A breaker's spring-loaded cradle is held by this lever until a light catch moves aside. The lever turns on a 3 mm pin across a frame 16.8 wide inside; positions are from that pin. The cradle's nose, 1.5 thick, pushes up with about 26 N on a face 7 above the pin, its tip lying 4.2 ahead. The catch, 5.4 wide and 0.8 thick, stands upright behind the pin with its top at 6.95 and its rear face 7.4 back. It must prop the lever until it has moved 1.1 toward the pin, and then let the lever drop past it. A torsion spring, 4.6 over the coil and 8.3 long, sits round the pin. The holding edges must stay sharp over the breaker's life.

Nose and catch both work at the same height, so one flat web can serve both. It is carried by two legs on the pin, in a U stamped from 1.2 mm DC01. At 16.3 wide outside it has 0.25 play on each side in the frame, and the spring's coil fits between the legs.

The web's front edge is 5.3 ahead of the pin, which gives 1.1 mm of hold on the nose. Behind the pin a window of 6.6 × 4.4 starts 6.3 back. The catch bears on the strip behind it and, after moving 1.1, stands under the window, so the web drops round it.

The nose acts at 5.3 at most and the catch at 6.3 at least, so the catch carries no more than 0.85 of the nose's force before friction. Case hardening keeps both edges from rounding.

The model, in build123d:

```python
"""Latch. About its pivot, engaged: its web's front edge holds the cradle, and its tail lies on the catch until that moves under the window."""

from build123d import *

DRAFT = 0.5
LATCH = Vector(-19, 38)
TRIP_BAR = Vector(-26, 33)
STEEL_T = 1.2
STEEL_R = 0.8
HOLE_D = 3.15
NOSE_H = 45
LIP_U = -13.7
LATCH_X = 8.15
CATCH_T = 0.8
BITE = 1.1
CATCH_W = 5.4
SUB = Mode.SUBTRACT


def outline(*corners):
    """A face through corners (a, b) or (a, b, radius)."""
    with BuildSketch() as sketch:
        Polygon(*[corner[:2] for corner in corners], align=None)
        for corner in corners:
            if corner[2:]:
                fillet(sketch.vertices().sort_by_distance((*corner[:2], 0))[0], corner[2])
    return sketch.sketch


def mirrored(*corners):
    """Corners of the right half, and those of the left half after them."""
    return [*corners, *[(-a, *rest) for a, *rest in reversed(corners) if a]]


def side(face, x0, x1, mode=Mode.ADD):
    """A side view (u, h), extruded across."""
    return extrude(Plane.YZ.offset(x0) * face, x1 - x0, dir=(1, 0, 0), mode=mode)


def drafted(plan, h0, h1, mode=Mode.ADD, taper=DRAFT):
    """A plan view, extruded from h0 and narrowing toward h1."""
    start, solids = Plane.XY.offset(h0), []
    for face in plan.faces():
        solid = Solid.extrude(start * face, (0, 0, h1 - h0))
        walls = solid.faces().filter_by(lambda wall: abs(wall.normal_at().Z) < 0.5)
        solids.append(solid.draft(walls, start, taper if h1 > h0 else -taper) if taper else solid)
    add(solids, mode=mode)


def block(xs, us, h0, h1, radius=0, mode=Mode.ADD, taper=DRAFT):
    with BuildSketch() as plan, Locations((sum(xs) / 2, sum(us) / 2)):
        size = abs(xs[1] - xs[0]), abs(us[1] - us[0])
        RectangleRounded(*size, radius) if radius else Rectangle(*size)
    drafted(plan.sketch, h0, h1, mode, taper)


def rod(centre, d, x0, x1, mode=Mode.ADD):
    """A cylinder across, about the point (u, h)."""
    return extrude(Plane.YZ.offset(x0) * Pos(centre) * Face(Wire.make_circle(d / 2)), x1 - x0, mode=mode)


def about(middle, half):
    return middle - half, middle + half


def channel(plane, half, web, leg, t=STEEL_T, r=STEEL_R):
    """A long U of strip, twice `half` wide outside, with its web's outside at `web` and its legs' ends at `leg`."""
    inner = web + t * (1 if leg > web else -1)
    return extrude(plane * outline(*mirrored((half, web, r + t), (half, leg), (half - t, leg), (half - t, inner, r))), 70, both=True)


web, lip, edge = NOSE_H - LATCH.Y, LIP_U - LATCH.X, TRIP_BAR.X - CATCH_T / 2 + BITE - LATCH.X
with BuildPart() as part:
    channel(Plane.XZ, LATCH_X, web + STEEL_T, -5)
    side(outline((-3.4, -3.4, 3.3), (3.4, -3.4, 3.3), (3.4, web + 2), (-3.4, web + 2)), -LATCH_X, LATCH_X, Mode.INTERSECT)
    block(about(0, LATCH_X - 3), (edge - 2.5, lip), web, web + STEEL_T, 0.6, taper=0)
    block(about(0, CATCH_W / 2 + 0.6), (edge, edge + 4.4), web, web + STEEL_T, 0.3, SUB, 0)
    rod((0, 0), HOLE_D, -LATCH_X, LATCH_X, SUB)

result = part.part
```
